The cover closes the oil-filled spur gear case of a vehicle's drive wheel and carries one end of the intermediate shaft. Datum: the wheel axle's centre on the gasket face; x rearward, y up.

- Ball bearing 47 x 14 at (105, 0), standing 14.1 out of the gasket face. It must float endwise, and takes up to 2.8 kN radially.
- M6 threads in the case: (-80, -78), (60, -95.5), (175, -85), (252, -30), (252, 30), (175, 85), (60, 103), (-80, 78), (-103, 0).
- 8 mm dowels: (-97, 50), (215, -62).
- Oil is drained, checked at y = -50, and filled from above; the case must breathe. Fittings are M10 x 1.
- The gear room reaches down to y = -94.5 at x = 0.
- Nothing may hang below y = -102, 23 mm above the floor.
- 40 a year.

Forty covers a year don't pay for a casting pattern, so this one is milled from 6061 plate in two set-ups.

The bearing sets the thickness. Its seat is 14.5 deep, which leaves 0.4 of float, and a relief of 41 behind it goes 2 deeper to keep the inner ring free. In a 20 mm plate 3.5 mm of wall remains, so the pocket stays blind and needs no seal. The seat is 0.01 over the bearing's 47, so that the ring can slide. The load presses on it with only 2,800 / (47 x 14) = 4.3 MPa.

The dowels place the seat, through holes of 8.1; the nine screws have 6.6. Three M10 x 1 ports lie above each other at x = 0: drain at -88, near the room's floor, level at -50, and breather at +80, whose hole also serves for filling. The lower edge follows the limit at -102.

CAD program (FreeCAD, mm):

```python
"""Case cover."""

import math
import FreeCAD as App
import Part
from FreeCAD import Vector

MODULE = 1.5
PINION_TEETH = 20
AXLE_TEETH = 120
LAY_Y = MODULE * (PINION_TEETH + AXLE_TEETH) / 2
CASE_LID_T = 20
END_FLOAT = 0.5
CASE_BELLY = [(-112, -102, 50), (190, -102, 40), (270, -68, 15), (270, 68, 15)]
CASE_SCREWS = [(-80, -78), (60, -95.5), (175, -85), (252, -30), (252, 30), (175, 85), (60, 103), (-80, 78), (-103, 0)]
CASE_DOWELS = [(-97, 50), (215, -62)]
OIL_PLUGS = [(0, -88), (0, -50)]
BREATHER = (0, 80)
RELIEF = {6204: 41, 6207: 63}
BEARINGS = {6204: (20, 47, 14, 28.6), 6207: (35, 72, 17, 46.8)}  # ISO 15: bore, outside, width, over the inner ring
EDGE = 0.5
BEARING_FIT = 0.01
CLEAR = {3: 3.4, 4: 4.5, 5: 5.5, 6: 6.6, 8: 9, 10: 11, 12: 13.5}
UP = Vector(0, 0, 1)
DOWN = Vector(0, 0, -1)


def on(points, z):
    return [(x, y, z) for x, y in points]


def drill(shape, points, way, diameter, depth):
    """Holes into the face that looks along way."""
    for point in points:
        shape = shape.cut(Part.makeCylinder(diameter / 2, depth, Vector(*point), way * -1))
    return shape


def rounded(corners):
    """A face through corners (x, y, radius)."""
    points = [Vector(x, y, 0) for x, y, radius in corners]
    arcs = []
    for i, (x, y, radius) in enumerate(corners):
        corner = points[i]
        back = (points[i - 1] - corner).normalize()
        ahead = (points[(i + 1) % len(points)] - corner).normalize()
        half = back.getAngle(ahead) / 2
        reach = radius / math.tan(half)
        middle = (back + ahead).normalize() * (radius / math.sin(half) - radius)
        arcs.append((corner + back * reach, corner + middle, corner + ahead * reach))
    edges = []
    for i, (start, middle, end) in enumerate(arcs):
        edges.append(Part.LineSegment(arcs[i - 1][2], start).toShape())
        edges.append(Part.Arc(start, middle, end).toShape())
    return Part.Face(Part.Wire(edges))


def counterbore(shape, point, diameter, depth):
    """Cuts a bored seat up from z = 0 at a point (x, y), with a lead-in at its mouth."""
    r, mouth = diameter / 2, Vector(*point, 0)
    shape = shape.cut(Part.makeCylinder(r, depth, mouth))
    return shape.cut(Part.makeCone(r + EDGE, r, EDGE, mouth))


def case_lid_outline():
    return rounded(CASE_BELLY + [(222, 115, 30), (CASE_BELLY[0][0], 115, 50)])


wide = BEARINGS[6204][2] + END_FLOAT
cover = case_lid_outline().extrude(UP * CASE_LID_T)
cover = counterbore(cover, (LAY_Y, 0), BEARINGS[6204][1] + BEARING_FIT, wide)
cover = drill(cover, [(LAY_Y, 0, 0)], DOWN, RELIEF[6204], wide + 2)
cover = drill(cover, on(CASE_SCREWS, CASE_LID_T), UP, CLEAR[6], CASE_LID_T)
cover = drill(cover, on(CASE_DOWELS, CASE_LID_T), UP, 8.1, CASE_LID_T)
cover = drill(cover, on([*OIL_PLUGS, BREATHER], CASE_LID_T), UP, 10, CASE_LID_T)

result = cover
Part.show(result)
```
